Each of 400 tow tractors a year carries a round badge on its nose. The owner puts a 55 mm fleet-number sticker on it, which should stand proud enough to be read from the side of an aisle. The badge sits on a flat, smooth ABS face that leans forward by 6°, with a free circle of 130 mm. No holes may be made in that face. It sees only indoor dust, wiping and the odd brush with a cage.

With no holes allowed, the back is one flat disc for elastic adhesive. ABS matches the face behind it, so both expand alike. A few hundred discs a year don't pay for a mould, and a round shape comes straight off a lathe from ABS rod.

I make it 80 mm across, which gives about 5,000 mm² of glue. The rim is 4 mm thick with a 1 mm chamfer, so a passing cage slides off it. A short cone then rises to a flat field 62 mm across and 6 mm high. It takes the 55 mm sticker with 3.5 mm to spare all round.

The part in FreeCAD (millimetres):

```python
"""Badge."""

import FreeCAD as App
import Part
from FreeCAD import Vector

BADGE_D = 80

# the disc, with its upper rim chamfered by 1
disc = Part.makeCylinder(BADGE_D / 2, 3)
rim = Part.makeCone(BADGE_D / 2, BADGE_D / 2 - 1, 1, Vector(0, 0, 3))

# the raised middle, with a sloping side
middle = Part.makeCone(BADGE_D / 2 - 7, BADGE_D / 2 - 9, 2, Vector(0, 0, 4))

badge = disc.multiFuse([rim, middle]).removeSplitter()

result = badge
Part.show(result)
```
